Four clockwise lift rotors (seen from above) are wanted for a powered wind tunnel model. The tip circle is 500 mm, by the model's scale; the next rotor's axis is 535 mm away.

Datum: the hub's foot, z up the shaft. The hub has a flange 52 mm across and 7 mm thick, with four M4 threads on a 38 mm circle, and above it a 20 mm pilot. A clamp plate, 60 mm across, bears on the rotor at z 15. An 84 mm cap sits at the same height, and a 2.5 mm pin at radius 39 mm must fix its angle.

Speed is 3,900 rpm with 1.5 N m at the shaft, and at least 40 N of thrust in still air. Edgewise in 40 m/s, thrust reaches 115 N with 9.3 N m of tilt. With hub, plate and cap it must reach G 6.3.

At 3,900 rpm a blade root joint could shift and upset the balance, so disc and four blades are one piece of 7075-T6, milled on five axes.

The disc is 12 mm thick and 84 mm across its faces. A 53 mm recess lets it down over the hub's flange and leaves 8 mm of metal for the plate to clamp. The 20 mm bore centres it, and the cap's pin is pressed into a hole at radius 39 mm.

The blades are widest, 50 mm, at radius 105 mm. Pitch falls from 20° at radius 78 mm to 7° at the tip, and thickness from 8.2 mm at the root to 2.5 mm. A blade weighs about 87 g: at 408 rad/s it pulls 1.9 kN on some 155 mm², or 12 MPa.

Bending in edgewise flight matters more, hence the thick root. I estimate the first flap mode at 165 Hz, above the 130 Hz of the twice-a-turn load; a test must confirm it.

CAD program (CadQuery, mm):

```python
"""Lift rotor CW."""

import math
import cadquery as cq

CLEARANCE = {3: 3.4, 4: 4.5, 5: 5.5, 6: 6.6, 8: 9, 10: 11, 16: 17.5}  # ISO 273, medium
PRESS = 0.02
HUB_FLANGE = 52
HUB_THICK = 7
HUB_PILOT = 20
HUB_CIRCLE = 38
CAP_PIN = (2.5, 8)
CAP_PIN_INSET = 3
DISC_BOTTOM, DISC_TOP = 3, 15  # the rotor's centre disc, from the hub's foot
LIFT_DISC = 84
LIFT_BULGE = 2
LIFT_BLADES = 4
LIFT_BLADE = [(36, 26, 5, 8), (47, 27, 7, 8), (60, 33, 14, 7.5), (78, 43, 20, 6.5), (105, 50, 19, 5.5), (145, 48, 14, 4.6), (190, 41, 10, 3.8),
              (225, 33, 8, 3), (243, 26, 7, 2.6), (249.5, 17, 7, 2.2)]  # radius, chord, pitch, thickness; the section adds to this toward the trailing edge, up to 0.8 mm there


def half_thickness(s):
    """NACA four-digit thickness at s of the chord, for a section of thickness 1."""
    return 5 * (0.2969 * math.sqrt(s) - 0.126 * s - 0.3516 * s**2 + 0.2843 * s**3 - 0.1036 * s**4)


def aerofoil(point):
    """A closed section through point(turn, face): turn runs from 0 at the nose to 1 at the trailing edge, face is 1 above and -1 below. The trailing edge is rounded."""
    steps, faces = 16, []
    for face in (1, -1):
        ways = [(point(b, face) - point(a, face)) * (1e5 / steps) for a, b in ((0, 1e-5), (1 - 1e-5, 1))]
        points = [point(k / steps, face) for k in range(steps + 1)]
        faces.append(cq.Edge.makeSpline(points, tangents=ways, parameters=list(range(steps + 1)), scale=False))
    upper, lower = (edge.endPoint() for edge in faces)
    aft = (faces[0].tangentAt(1) + faces[1].tangentAt(1)).normalized()
    middle = (upper + lower) * 0.5 + aft * (0.4 * (upper - lower).Length)
    return cq.Wire.assembleEdges([*faces, cq.Edge.makeThreePointArc(upper, middle, lower)])


def along_chord(turn):
    """Points crowd at the nose, where the section curves most."""
    return (1 - math.cos(turn * 0.85 * math.pi)) / (1 - math.cos(0.85 * math.pi))


def blade_section(radius, chord, pitch, thickness):
    """For a blade along x that moves toward +y, for thrust along z."""
    cos, sin = math.cos(math.radians(pitch)), math.sin(math.radians(pitch))

    def point(turn, face):
        s = along_chord(turn)
        ahead, above = (0.42 - s) * chord, 0.12 * chord * s * (1 - s) + face * (thickness * half_thickness(s) + 0.4 * s)
        return cq.Vector(radius, ahead * cos - above * sin, (DISC_BOTTOM + DISC_TOP) / 2 + ahead * sin + above * cos)

    return aerofoil(point)


def make_lift_rotor_ccw():
    """One piece that turns counter-clockwise about z."""
    rim = LIFT_DISC / 2 + LIFT_BULGE
    part = (
        cq.Workplane("XZ")
        .polyline([(0, DISC_BOTTOM), (LIFT_DISC / 2, DISC_BOTTOM), (rim, DISC_BOTTOM + 4),
                   (rim, DISC_TOP - 4), (LIFT_DISC / 2, DISC_TOP), (0, DISC_TOP)])
        .close()
        .revolve(360, (0, 0), (0, 1))
    )

    blade = cq.Workplane(obj=cq.Solid.makeLoft([blade_section(*row) for row in LIFT_BLADE]))
    for k in range(LIFT_BLADES):
        part = part.union(blade.rotate((0, 0, 0), (0, 0, 1), 45 + 360 * k / LIFT_BLADES))

    hub_recess = cq.Workplane("XY").circle((HUB_FLANGE + 1) / 2).extrude(HUB_THICK)
    pilot = cq.Workplane("XY").circle(HUB_PILOT / 2).extrude(DISC_TOP)
    screws = cq.Workplane("XY").polarArray(HUB_CIRCLE / 2, 45, 360, 4).circle(CLEARANCE[4] / 2).extrude(DISC_TOP)
    # Clocks a cap or spinner, so that it goes back as it was balanced
    cap_pin = (
        cq.Workplane("XY", origin=(0, LIFT_DISC / 2 - CAP_PIN_INSET, DISC_TOP))
        .circle((CAP_PIN[0] - PRESS) / 2)
        .extrude(-7)
    )
    return part.cut(hub_recess).cut(pilot).cut(screws).cut(cap_pin)


result = make_lift_rotor_ccw().mirror("YZ")
```
